Current of 0.5 A must get from two switch terminals to a lamp socket that is screwed in and out of a flashlight's head. Nobody can reach in to make a connection.

Take x = 0 at the switch housing's rivet, forward positive, with radii from the barrel's axis. The terminals are rivets with 2 mm shanks at x = 26 and 31.9, soldered to this piece. An insulating card lines the barrel to 18.5 mm radius, and a liner of 17.7 mm radius ends at x = 47. There an inward bead reaches to 16 mm radius, crossed by a 7.2 mm wide window. Beyond is open space.

The socket is a cylinder of 9 mm radius from x = 64.4 to 75.3. It arrives from the front, turning, behind a plug of 7.3 mm radius. Hold about 1 N on it. The barrel is earthed. Annual need: 250,000.

Conductor and contact spring can be one piece: phosphor bronze, 0.3 × 5 mm, from a progressive die and tinned for soldering.

The flat part starts at x = 22, with two 2.1 mm holes for the terminals, which are its only fixing. It passes the bead's window with 1.1 mm on each side. At x = 48 it bends inward and reaches the socket at x = 69.7.

That arm is about 23.5 mm long and is bent 11° further than it sits, or 4.5 mm at the nose. Clamped at the bend it would press with 3 × 110,000 × 0.01125 × 4.5 / 23.5³ = 1.3 N. The flat part behind gives a little too, so I expect about 1 N.

The last 10 mm turn outward at 45°. With the socket out, the tip rests at about 10.6 mm radius, so plug and socket run in under it and lift the arm. Each turn of the socket wipes the contact.

The model, in CadQuery:

```python
"""Conductor strip."""

from math import atan2, cos, radians, sin, sqrt
import cadquery as cq

SHELL = 0.5
BARREL_AT, BARREL_D = 8.5, 40
RIBS = 46
RIB_FROM = 12.2
RIB_PITCH = 2.55
RIB_H = 0.5
BORE_R = BARREL_D / 2 - RIB_H - SHELL
RIB_TO = RIB_FROM + RIBS * RIB_PITCH
SWITCH_AT = RIB_FROM + 29 * RIB_PITCH
HEAD_AT = BARREL_AT + RIB_TO
HEAD_L = 34.4
BEZEL_AT = HEAD_AT + HEAD_L
BEZEL_L = 16.6
LENS_T = 2
GASKET_T = 2
GASKET_SQUEEZE = 0.4
FOCAL = 6
MOUTH_R = 20.5
MIRROR_RIM = MOUTH_R**2 / (4 * FOCAL)
LENS_AT = BEZEL_AT + BEZEL_L - SHELL - GASKET_T + GASKET_SQUEEZE - LENS_T
VERTEX_AT = LENS_AT - MIRROR_RIM
LIGHT_CENTRE = 6.35
SEAT_AT = VERTEX_AT + FOCAL - LIGHT_CENTRE  # the filament lies in the focus
SOCKET_D = 18
SOCKET_L = 8
BUTTON_AT = 12.5 * RIB_PITCH
RIVET_HOLE = 2.1
TERMINALS = (26, BUTTON_AT)
FIBRE_T = 0.5
LEAF_T, LEAF_BEND_R, STRIP_W, STRIP_FROM, STRIP_KNEE, STRIP_LEAD_L, STRIP_LEAD_ANGLE = 0.3, 1, 5, 22, 48, 10, 45
STRIP_FACE = sqrt((BORE_R - FIBRE_T) ** 2 - (STRIP_W / 2) ** 2) - LEAF_T
STRIP_TOUCH = SEAT_AT - SOCKET_L / 3 - BARREL_AT - SWITCH_AT


def outline(corners):
    """A face through corners (x, y) or (x, y, radius)."""
    points = [c[:2] for c in corners]
    face = cq.Sketch().polygon(points + points[:1])
    for c in corners:
        if c[2:]:
            face = face.vertices(cq.selectors.NearestToPointSelector((*c[:2], 0))).fillet(c[2]).reset()
    return face


def beside(line, t):
    """The other face of a sheet, t to the left of a line of corners."""
    ways = [atan2(b[1] - a[1], b[0] - a[0]) for a, b in zip(line, line[1:])]
    other = []
    for c, before, after in zip(line, ways[:1] + ways, ways + ways[-1:]):
        turn = atan2(sin(after - before), cos(after - before))
        way, shift = before + turn / 2, t / cos(turn / 2)
        other.append((c[0] - shift * sin(way), c[1] + shift * cos(way), *(r - t if turn > 0 else r + t for r in c[2:])))
    return other


def sheet(line, t):
    """The section of a sheet that lies to the left of a line of corners."""
    return outline(line + beside(line, t)[::-1])


def wiper(root, x, level, angle, length, t):
    """The end of a contact leaf: a bend at x whose curve comes down to level, then a lead-in at an angle."""
    y, radius, rise = level, LEAF_BEND_R + t, radians(angle)
    for _ in range(9):
        fall = atan2(root[1] - y, x - root[0])
        y = level + radius - radius * cos((rise - fall) / 2) / cos((rise + fall) / 2)
    return [(x, y, radius), (x + length * cos(rise), y + length * sin(rise))]


KNEE = (STRIP_KNEE, STRIP_FACE, LEAF_BEND_R)
STRIP_LINE = [(STRIP_FROM, STRIP_FACE), KNEE, *wiper(KNEE, STRIP_TOUCH, SOCKET_D / 2, STRIP_LEAD_ANGLE, STRIP_LEAD_L, LEAF_T)]

strip = cq.Workplane("XZ").placeSketch(sheet(STRIP_LINE, LEAF_T)).extrude(STRIP_W / 2, both=True)
strip = (
    strip.copyWorkplane(cq.Workplane("XY", origin=(0, 0, STRIP_FACE + LEAF_T)))
    .pushPoints([(x, 0) for x in TERMINALS])
    .hole(RIVET_HOLE)
)

result = strip
```
